A lifting carriage runs on a profile rail and a rack beside it. Both need one true seat on a painted, welded column whose face is 140 wide and 950 high. Design that seat.

Datum: the face's centre, z up, y to the rear.
- Rail: sixteen M6 screws at 60 pitch, centred, on y = 45; 23 wide.
- Rack: six M6 screws at 120 pitch about z = 117.7, on y = -1, with a 6 mm dowel at z = 117.7. It covers y = -17 to 8.
- Column: M8 threads at y = -52 and 21, z = 0, ±225 and ±450. Shims go behind.
- A cross tube passes at y = -66 to -26, z = -424 to -345.
- A 20 mm locking pin passes at y = -40, z = 165.5 and 355.5.

A turning shaft's end travels 3.6 mm off the seat. Each rail block pushes sideways with up to 4.8 kN, and the rack pulls 3 kN. Twelve a year.

The column is welded and painted, so its face can't be the seat. I make a loose S235 plate, laser cut from thicker stock and faced on both sides to 10 mm. It is 944 x 140, so rail and rack share one plane.

Ten millimetres gives the M6 screws a full thread right through. Six of them at about 9 kN preload hold the rack by friction with some 8 kN, against 3, and the reamed dowel hole fixes its place.

The M8 screws fall beside the rack and the rail. The shaft's end passes 3.6 away, so their heads must not stand out: 18 mm spot faces, 4.5 deep, take button heads. The 10.5 holes leave room to shift the pad while it is shimmed.

A notch from the front edge clears the cross tube by at least 7 mm, so the pad can be moved without touching it. Two 24 mm holes pass the locking pin with 2 mm to spare all round, as the M8 holes let the pad shift 1.25 mm. Holes of 21 mm would spare only 0.5 mm, and a shifted pad could block the pin. Back and seats stay unpainted.

CAD program (OpenSCAD, mm):

```openscad
// Right guide pad, lying on its back with the seat up at z = 10.
//
// x is the brief's z and y is its y, both from the centre of the column's face.

$fn = 96;
eps = 0.01;

TIGHT = 0.01;
PLATE_T = 9.53;
BASE_TOP = 615;
FRAME_Z = 1324;
LIFT_GUIDE_HOLES = 16;
LIFT_GUIDE_SCREW = 6;
RAIL_HOLE_PITCH = 60;
PAD_T = 10;
PAD_L = 944;
PAD_BOLT_YS = [-52, 21];
PAD_BOLT_ZS = [for (k = [-2:2]) 225 * k];
PAD_BOLT_HOLE = 10.5;
PAD_SPOT = [18, 4.5];  // diameter, depth
TIE_PLAY = 7;
GUIDE_COLUMN_HIGH = 140;
GUIDE_COLUMN_LENGTH = 950;
GUIDE_Y = 880;
GUIDE_Z = BASE_TOP + PLATE_T;
GUIDE_MID = GUIDE_Z + GUIDE_COLUMN_LENGTH / 2;
GUIDE_FRONT_Y = GUIDE_Y - GUIDE_COLUMN_HIGH / 2;
TIE_WIDE = 40;
TIE_HIGH = 80;
TIE_Y = 834;
TIE_Z = 715;
MODULE = 2;
TOOTH_PITCH = PI * MODULE;
LIFT_PINION_TEETH = 25;
LIFT_RACK_HOLES = [for (k = [0:5]) 120 * k - 300];
RACK_BOLT = 14;  // behind the pitch line
RACK_SCREW = 6;
RACK_DOWEL = 6;
SHAFT_Y = 840;  // the turning shaft's axis on the machine, with the carriage at lift 0
SHAFT_Z = FRAME_Z;
DRIVE_Z = 1225;
RACK_Y = SHAFT_Y + MODULE * LIFT_PINION_TEETH / 2;
RACK_Z = SHAFT_Z - 17 * TOOTH_PITCH;
BLOCK_Y = 85;
LOCK_AT = [0, 40];
LOCK_LIFTS = [0, 190];  // the service pin locks the carriage at these two heights
LOCK_D = 20;
COVER_SEAM = 185;

rail_holes = [for (k = [0:LIFT_GUIDE_HOLES - 1]) (k - (LIFT_GUIDE_HOLES - 1) / 2) * RAIL_HOLE_PITCH];

LOCK_Y = SHAFT_Y + LOCK_AT[0];
LOCK_ZS = [for (lift = LOCK_LIFTS) DRIVE_Z + LOCK_AT[1] + lift];
PAD_BOLTS = [for (z = PAD_BOLT_ZS, y = PAD_BOLT_YS) [z, y]];

rack_x = RACK_Z - GUIDE_MID;
rack_y = RACK_Y + RACK_BOLT - GUIDE_Y;

low = TIE_Z - TIE_HIGH / 2 - TIE_PLAY;
high = GUIDE_Z + COVER_SEAM;

module rounded_rectangle(length, width, r) {
    offset(r = r)
        square([length - 2 * r, width - 2 * r], center = true);
}

// Round holes in the profile.
module pierce(points, d) {
    for (p = points)
        translate(p) circle(d = d);
}

module guide_pad_holes() {
    pierce([for (x = rail_holes) [x, SHAFT_Y + BLOCK_Y - GUIDE_Y]], LIFT_GUIDE_SCREW);
    pierce([for (x = LIFT_RACK_HOLES) [rack_x + x, rack_y]], RACK_SCREW);
    pierce(PAD_BOLTS, PAD_BOLT_HOLE);
    pierce([[rack_x, rack_y]], RACK_DOWEL - 2 * TIGHT);
}

module pad_profile() {
    difference() {
        rounded_rectangle(PAD_L, GUIDE_COLUMN_HIGH, 2);
        translate([(low + high) / 2 - GUIDE_MID, -GUIDE_COLUMN_HIGH / 2])
            rounded_rectangle(high - low, 2 * (TIE_Y - GUIDE_FRONT_Y + TIE_PLAY) + TIE_WIDE, 8);
        pierce([for (z = LOCK_ZS) [z - GUIDE_MID, LOCK_Y - GUIDE_Y]], LOCK_D + 4);  // clears the pin wherever the pad is shifted
        guide_pad_holes();
    }
}

difference() {
    linear_extrude(height = PAD_T) pad_profile();
    for (p = PAD_BOLTS)
        translate([p[0], p[1], PAD_T - PAD_SPOT[1]])
            cylinder(d = PAD_SPOT[0], h = PAD_SPOT[1] + eps);
}
```
